A robot figure in armour needs a round ornament on its left hip that reads as a joint cover, though nothing turns there. It sits on a painted, domed hip panel. From the ornament's centre, that surface falls in by about 7 mm at 50 mm to the front and back, and by about 10 mm at 50 mm above; the surface file is supplied. The panel is 1.65 mm thick. Level with the centre it has a 2.7 mm round hole 26 mm ahead and a 2.7 × 3.7 mm slot, lying level, 26 mm behind. The ornament must stay within a 115 mm circle. It carries only its own weight and the touch of a cleaning hand, indoors. We build 20 a year.

A domed underside that follows a sculpted panel suits powder printing in PA12, which needs no mould for 20 pieces. Paint gives the finish.

The disc is 100 mm across and about 4.9 mm thick, with its back offset 0.15 mm from the panel for glue. Two 2.4 mm pegs locate it. They stand 1.45 mm from the back and cross 0.15 mm of glue, so they reach 1.3 mm into the 1.65 mm panel and end inside it. The round hole sets the position, and the slot takes up shrinkage over the 52 mm between them.

The look of a joint comes from relief. A ring groove between 66 and 78 mm and a 42 mm centre recess are 2.8 mm deep and leave 2 mm of floor. Four notches, 3 mm wide, cross the rim, and four 2.6 mm dimples between them read as rivets. The outer face follows the same dome, so the disc stands equally proud all round.

The model, in build123d:

```python
"""Left hip disc, in the leg's frame: x points outward, y to the back and z up the thigh. The disc's centre lies at y = 2, z = 802."""

import math
from collections import namedtuple
from functools import cache
from build123d import *

Form = namedtuple("Form", "rows levels points relief crowd", defaults=(20, 28, None, 0))
UP = (0, 0, 1)
LEFT = (1, 0, 0)
FRONT = (0, -1, 0)
BACK = (0, 1, 0)
PANEL = 1.8  # panels bonded on the shells
BOND = 0.15  # glue line
TRIM_PEG_D, TRIM_PEG_L = 2.4, (2.2, 1.3)  # a panel's pegs reach so far into a shell, and into another panel
LINE_DEPTH = 0.7
DIMPLE_D = 2.6
FAR = 400  # beyond any piece
STRUT_ENDS = ((0, -62, 93), (0, -37, 172))
THIGH = Form(((385, 44, -49, 46, 2.2, 0, 0), (420, 48, -53, 49, 2.2, 0, 0), (470, 55, -61, 54, 2.2, 3, 0), (530, 62, -69, 62, 2.2, 10, 0), (590, 68, -75, 70, 2.2, 18, 0),
              (650, 74, -80, 78, 2.2, 26, 0), (700, 76, -83, 84, 2.3, 32, 0), (760, 75, -84, 88, 2.5, 38, 0), (810, 71, -81, 88, 2.7, 40, 0), (860, 63, -70, 78, 2.7, 37, 0), (905, 49, -52, 58, 2.5, 31, 0)), 22, 32)
HIP_ROWS = {1: THIGH.rows[7:], -1: ((760, 73, -82, 88, 2.3, 39, 0), (800, 70, -78, 87, 2.3, 38, 0), (840, 65, -69, 82, 2.3, 28, 0), (875, 55, -55, 68, 2.3, 10, 0), (900, 40, -40, 50, 2.3, 0, 0))}
HIP = {s: Form((*THIGH.rows[3:7], *rows), 18, 32) for s, rows in HIP_ROWS.items()}  # 1 is the left thigh, -1 the right
HIP_DISC_Y, HIP_DISC_Z, HIP_DISC_D, HIP_DISC_PCD, HIP_DISC_NOTCH = 2, 802, 100, 89, 3
FLANK_Z = (1122, 1083, 1044)
BELLY_Z = (1201, 1152, 1108, 1065, 1022)  # tops of the four segments, and the foot of the last
UPPER_HOSE = (44, 11, -140)
LOWER_HOSE = (45, 8, -48)
TRIM_PEGS = {
    "toe lamp": (UP, (0, -104), (0, -96.5)), "ankle cover": (LEFT, (-8, 128), (14, 128)), "ankle tongue": (FRONT, (-13, 112), (13, 112)),
    "ankle strut": (FRONT, *((x, z) for x, _, z in STRUT_ENDS)), "calf panel": (LEFT, (-12, 250), (24, 310)),
    "shin crest": (FRONT, (0, 262), (0, 305)), "knee guard": (FRONT, (-14, 368), (14, 368)), "knee lamp": (FRONT, (-3, 462), (-3, 482)),
    "inner thigh panel": (FRONT, (-12, 712), (-12, 742)), "rear inner thigh panel": (BACK, (-12, 686), (-12, 734)),
    "outer thigh panel": (LEFT, (-20, 436), (24, 560)), "thigh lamp": (LEFT, (-15, 548), (-12, 496)),
    "hip panel": (LEFT, (-30, 690), (30, 690)), "hip disc": (LEFT, (-24, HIP_DISC_Z), (28, HIP_DISC_Z)), "thigh clip": (FRONT, (91, 706), (91, 722)),
    "pelvis front": (FRONT, (0, 936), (0, 1030)), "pelvis back": (BACK, (0, 925), (0, 1030)), "belly panel": (FRONT, (-24, 990), (24, 990)),
    "crotch tab": (FRONT, (0, 898), (0, 924)), "hip clip": (FRONT, (70, 986), (80, 999)),
    **{f"flank plate {k}": (LEFT, (-20, z + 38), (30, z + 44)) for k, z in enumerate(FLANK_Z)}, **{f"flank insert {k}": (LEFT, (-15, z + 22), (35, z + 26)) for k, z in enumerate(FLANK_Z)},
    **{f"belly segment {k}": (FRONT, (-36, z - 10), (36, z - 10)) for k, z in enumerate(BELLY_Z[:-1])}, **{f"belly insert {k}": (FRONT, (-18, z - 11), (18, z - 11)) for k, z in enumerate(BELLY_Z[:-1])},
    "sternum panel": (FRONT, (-31, 1345), (31, 1345)), "chest emblem": (FRONT, (-13, 1290), (13, 1290)), "bust panel": (FRONT, (34, 1280), (74, 1303)),
    "bust pad": (FRONT, (38, 1231), (63, 1220)), "bust lamp": (FRONT, (102.5, 1303), (111.5, 1284)), "collar yoke": (FRONT, (77, 1386), (80.5, 1404)),
    "armpit panel": (LEFT, (-30, 1318), (-6, 1305)), "rear armpit panel": (LEFT, (16, 1302), (26, 1316)), "pack plate": (LEFT, (104, 1335), (122, 1240)),
    "deltoid panel": (FRONT, (-10, -54), (9, -54)), "shoulder cap": (LEFT, (-20, -26), (20, -26)), "shoulder louvre": (LEFT, (0, -20.5), (0, -40)),
    "biceps panel": (FRONT, (0, -144), (0, -168)), "elbow guard": (BACK, (0, -52), (0, -10)),
    **{name: (LEFT, (y, z - 26 * way), (y + 6, z - 4 * way)) for name, (_, y, z), way in (("upper hose boss", UPPER_HOSE, -1), ("lower hose boss", LOWER_HOSE, 1))},
}


def even(rows, count):
    """Sections at even steps on curves that pass through the rows without overshoot."""
    rows = [(*r[:4], *(r[4] if isinstance(r[4], tuple) else (r[4], r[4])), r[5] if len(r) > 5 else 0, r[6] if len(r) > 6 else (r[2] + r[3]) / 2) for r in rows]
    steps = [math.hypot(b[0] - a[0], max(abs(v - u) for u, v in zip(a[1:4], b[1:4]))) for a, b in zip(rows, rows[1:])]
    rates = [[(v - u) / h for u, v in zip(a, b)] for a, b, h in zip(rows, rows[1:], steps)]
    slopes = [rates[0], *([2 * p * q / (p + q) if p * q > 0 else 0 for p, q in zip(a, b)] for a, b in zip(rates, rates[1:])), rates[-1]]
    out = []
    for i in range(count):
        s, k = i * sum(steps) / (count - 1), 0
        while k < len(steps) - 1 and s > steps[k]:
            s, k = s - steps[k], k + 1
        t, h = s / steps[k], steps[k]
        out.append([(1 + 2 * t) * (1 - t) ** 2 * a + t * (1 - t) ** 2 * h * p + t * t * (3 - 2 * t) * b + t * t * (t - 1) * h * q for a, b, p, q in zip(rows[k], rows[k + 1], slopes[k], slopes[k + 1])])
    return out


def section(form, row):
    """Points round one section, from the back, closer together in front if the form crowds them."""
    z, half, front, back, n_front, n_back, x, mid = row
    points = []
    for k in range(form.points):
        t = math.pi * ((2 * k + 1) / form.points - 1)
        t -= form.crowd * math.sin(t)
        across, ahead = math.sin(t), math.cos(t)
        n, depth = (n_front, mid - front) if ahead > 0 else (n_back, back - mid)
        r = (abs(across) ** n + abs(ahead) ** n) ** (-1 / n)
        point = Vector(x + half * r * across, mid - depth * r * ahead, z)
        points.append(form.relief(point) if form.relief else point)
    return points


@cache
def contours(form):
    """Each section of the form: its points, their level normals, and how far the surface leans out at each."""
    rings, found = [section(form, row) for row in even(form.rows, form.levels)], []
    for i, ring in enumerate(rings):
        below, above = rings[max(i - 1, 0)], rings[min(i + 1, len(rings) - 1)]
        normals = [(ring[(k + 1) % len(ring)] - ring[k - 1]).cross(Vector(0, 0, 1)).normalized() for k in range(len(ring))]
        found.append((ring, normals, [(a - b).dot(n) / (a.Z - b.Z) for a, b, n in zip(above, below, normals)]))
    return found


@cache
def grown(form, grow):
    wires = []
    for ring, normals, slopes in contours(form):
        g = grow[1] + (grow[3] - grow[1]) * (ring[0].Z - grow[0]) / (grow[2] - grow[0]) if isinstance(grow, tuple) else grow
        mean = sum(slopes) / len(slopes)
        lift = -g * mean / math.hypot(1, mean)
        points = [p + n * (g * math.hypot(1, s) + s * lift) + Vector(0, 0, lift) for p, n, s in zip(ring, normals, slopes)]
        wires.append(Wire([Edge.make_spline(points, periodic=True, parameters=list(range(len(points) + 1)))]))
    return Solid.make_loft(wires)


def hull(form, grow=0):
    """The form as a solid, grown square to its surface; (z0, grow0, z1, grow1) lets it flare."""
    return grown(form, grow)


def block(x0, x1, y0, y1, z0, z1):
    return Solid.make_box(abs(x1 - x0), abs(y1 - y0), abs(z1 - z0), Plane((min(x0, x1), min(y0, y1), min(z0, z1))))


def rod(start, end, d):
    start, end = Vector(start), Vector(end)
    return Solid.make_cylinder(d / 2, (end - start).length, Plane(start, z_dir=end - start))


def cut(*solids):
    add(list(solids), mode=Mode.SUBTRACT)


def keep(*zones):
    for zone in zones:
        add(zone, mode=Mode.INTERSECT)


def layer(form, inner, outer, *zones, bosses=()):
    """The wall between two offsets of a form, within the zones, with bosses on its inside."""
    with BuildPart() as wall:
        add(hull(form, outer))
        keep(*zones)
        cut(hull(form, inner).cut(*bosses) if bosses else hull(form, inner))
    return wall.part


@cache
def spot(body, way, u, v):
    """The place on a body that is seen from that way at (u, v); its z stands square on the surface, and its x is level."""
    out = Vector(way)
    through = Vector(0, u, v) if out.X else Vector(u, 0, v) if out.Y else Vector(u, v, 0)
    point, normal = max(body.find_intersection_points(Axis(through, out)), key=lambda hit: hit[0].dot(out))
    normal = normal if normal.dot(out) > 0 else -normal
    return facing(point, normal, Vector(UP).cross(normal))


def trim_peg(long):
    r = TRIM_PEG_D / 2
    return turned(((0, -long), (r - 0.3, -long), (r, 0.3 - long), (r, 8), (0, 8)))


def peg_places(body, name):
    way, *spots = TRIM_PEGS[name]
    return [facing(spot(body, way, u, v).position, way) for u, v in spots]


def trim_pegs(body, name, on_panel=False):
    """The pegs of that panel, where it lies on the body."""
    return [place * trim_peg(TRIM_PEG_L[on_panel]) for place in peg_places(body, name)]


def dimples(body, way, *spots):
    return [spot(body, way, u, v) * rod((0, 0, -LINE_DEPTH), (0, 0, 2), DIMPLE_D) for u, v in spots]


def panel(form, name, *zones, on=0, thick=PANEL):
    """A panel that is pegged and bonded on the form, or on another panel that stands so high."""
    return layer(form, on + BOND, on + thick, *zones, bosses=trim_pegs(hull(form, on), name, on > 0))


def sided(part, side):
    """The left piece as it is, or mirrored for the right."""
    if side > 0:
        return part
    with BuildPart() as right:
        add(part)
        mirror(about=Plane.YZ, mode=Mode.REPLACE)
    return right.part


def circle_of(pcd, count):
    return [(pcd / 2 * math.cos(a), pcd / 2 * math.sin(a)) for a in (math.pi * (2 * k + 1) / count for k in range(count))]


def facing(at, way, x=None):
    """A place whose z points that way."""
    return Plane(at, x_dir=x, z_dir=way).location


def turned(profile):
    """A body of revolution about z from (r, z) corners."""
    with BuildPart() as part:
        with BuildSketch(Plane.XZ):
            Polygon(*profile, align=None)
        revolve(axis=Axis.Z)
    return part.part


side = 1

form, ring = HIP[side], lambda d: rod((40, HIP_DISC_Y, HIP_DISC_Z), (FAR, HIP_DISC_Y, HIP_DISC_Z), d)
with BuildPart() as disc:
    add(panel(form, "hip disc", ring(HIP_DISC_D), on=PANEL, thick=5))
    cut(ring(0.78 * HIP_DISC_D).cut(ring(0.66 * HIP_DISC_D)).cut(hull(form, 4)))
    cut(ring(0.42 * HIP_DISC_D).cut(hull(form, 4)))
    for a, b in ((HIP_DISC_D, HIP_DISC_NOTCH / 2), (HIP_DISC_NOTCH / 2, HIP_DISC_D)):  # four notches across the rim
        cut(block(60, FAR, HIP_DISC_Y - a, HIP_DISC_Y + a, HIP_DISC_Z - b, HIP_DISC_Z + b).cut(ring(0.72 * HIP_DISC_D)).cut(hull(form, 5)))
    cut(*dimples(hull(form, PANEL + 5), LEFT, *((HIP_DISC_Y + y, HIP_DISC_Z + z) for y, z in circle_of(HIP_DISC_PCD, 4))))

result = sided(disc.part, side)
```
